In a pool cleaner, this gear carries the turbine's drive out of the gearbox and into a ring gear inside the track's pulley. The ring swings in sideways to engage it and away again. The gear runs on a fixed 5 mm pin that stands out 25 mm. Taking the gear's inner face as zero:

- A 14-tooth pinion, module 1, 20°, shift +0.3, drives it at 26 mm centres, from 1 to 6 mm.
- The gearbox wall lies from 6.3 to 9.5 mm, with a hole of 15.6 mm round the pin.
- The ring, 105 teeth, module 0.8, 20°, shift +0.3 (outward), lies from 17.5 to 25.5 mm, where the pulley's web begins. It engages at 36.1 mm centres.

From turbine to ring we need 19 to 1. The gear turns at 110 rpm; with the track jammed, the turbine puts 0.87 N m on it. Flooded, no grease. We need 60,000 a year.

A ratio of 19 splits into 38/14 at the wheel and 105/15 at the ring, so this part has a 38-tooth wheel and a 15-tooth pinion. Acetal suits wet running, and one injection moulding keeps the two sets of teeth together.

The pinion is 14.3 mm over its tips where it passes the 15.6 mm hole, which leaves 0.65 mm all round. It ends at 24.9 mm, short of the pulley's web, and meshes with 7.4 mm of the ring.

The jam is the hard case: 0.87 / 0.006 = 145 N. On one tooth that is 145 / (7.4 × 0.8 × 0.29) = 84 MPa, more than acetal bears. The part depends on a second tooth sharing the load, and this has to be tested. The 0.29 is for teeth with rounded roots; sharp corners would raise the stress further. The pinion's roots therefore have a radius of 0.2 mm, which still clears the ring's tips.

The bore is cored from both ends and is closest, at 5.14 mm, 17 mm out, beside the ring, where the load comes in. The wheel is 6 mm wide at its teeth and dished to a 2.5 mm web, so that it cools evenly and stays round.

The part in CadQuery (millimetres):

```python
"""Drive gear. Forward or backward gear: the wheel runs in the gearbox, the long pinion in the track gear"""

import math
import cadquery as cq

WALL = 2.5
DRAFT = 0.6
PIN_D = 5
MODULE = 1
WHEEL_Z = 38
SHIFT = 0.3
BACKLASH = 0.16
RING_MODULE = 0.8
OUTPUT_Z = 15
ROOT_R = 0.2  # in the root corners of the long pinion, which a jam loads hardest
DRIVE_LEVEL = 49.5
DRIVE_FACE = 6
OUTPUT_END = 74.4


def slope(run, degrees=DRAFT):
    return abs(run) * math.tan(math.radians(degrees))


def polar(at, radius, degrees):
    return (at[0] + radius * math.cos(math.radians(degrees)), at[1] + radius * math.sin(math.radians(degrees)))


def hole(d, floor_z, mouth_z, draft=DRAFT):
    """A cored hole on the axis, d across at floor_z and wider toward mouth_z."""
    height = abs(mouth_z - floor_z)
    return cq.Solid.makeCone(
        d / 2,
        d / 2 + slope(height, draft),
        height,
        cq.Vector(0, 0, floor_z),
        cq.Vector(0, 0, math.copysign(1, mouth_z - floor_z)),
    )


def teeth(count, module, shift, z=0.0, inset=0.0, tip=1.0, root=1.25, backlash=BACKLASH, corner=0.0):
    """The outline of a 20 degree involute gear with a tooth on +X. Its roots lie below the base circle and can have a corner radius."""
    angle = math.radians(20)
    pitch = module * count / 2
    base = pitch * math.cos(angle)
    outer = pitch + module * (tip + shift) - inset
    inner = pitch - module * (root - shift) - inset
    thick = module * (math.pi / 2 + 2 * shift * math.tan(angle)) - backlash / 2 - 2 * inset / math.cos(angle)

    def involute(a):
        return math.tan(a) - a

    def half(r):
        return math.degrees(thick / (2 * pitch) + involute(angle) - involute(math.acos(min(base / r, 1))))

    middle = base + 0.4 * (outer - base)
    gap = 180 / count - half(inner)  # half the angle of a root
    rise = inner + corner * math.tan(math.radians(45 - gap / 2))  # where a flank runs into its corner

    def at(r, way, k):
        return polar((0, 0), r, 360 * k / count + way * half(r))

    def bend(way, k):
        """Three points round a root's corner, from the flank to the floor."""
        flank = 360 * k / count + way * half(inner)
        centre = polar(polar((0, 0), rise, flank), corner, flank + way * 90)
        return [polar(centre, corner, flank + way * turn) for turn in (-90, gap / 2 - 135, gap - 180)]

    outline = cq.Workplane("XY", origin=(0, 0, z))
    for k in range(count):
        first, last = bend(-1, k), bend(1, k)
        outline = outline.lineTo(*first[2]) if k else outline.moveTo(*first[2])
        if corner:
            outline = outline.threePointArc(first[1], first[0])
        outline = (
            outline.lineTo(*at(base, -1, k))
            .threePointArc(at(middle, -1, k), at(outer, -1, k))
            .lineTo(*at(outer, 1, k))
            .threePointArc(at(middle, 1, k), at(base, 1, k))
            .lineTo(*last[0])
        )
        if corner:
            outline = outline.threePointArc(last[1], last[2])
    return outline.close()


length = OUTPUT_END - DRIVE_LEVEL
taper = slope(length - WALL)
waist = 0.7 * length  # the bore is cored from both ends, and is closest at its waist

wheel = teeth(WHEEL_Z, MODULE, -SHIFT).extrude(DRIVE_FACE).cut(hole(30, WALL, DRIVE_FACE, draft=2))
pinion = cq.Solid.makeLoft(
    [
        teeth(OUTPUT_Z, RING_MODULE, SHIFT, z, share * taper, root=1.4, corner=ROOT_R).val()
        for z, share in ((WALL, -0.67), (length, 0.33))
    ],
    True,
)

result = wheel.union(pinion)
for end in (0, length):
    result = result.cut(hole(PIN_D + 0.14, waist, end))
```
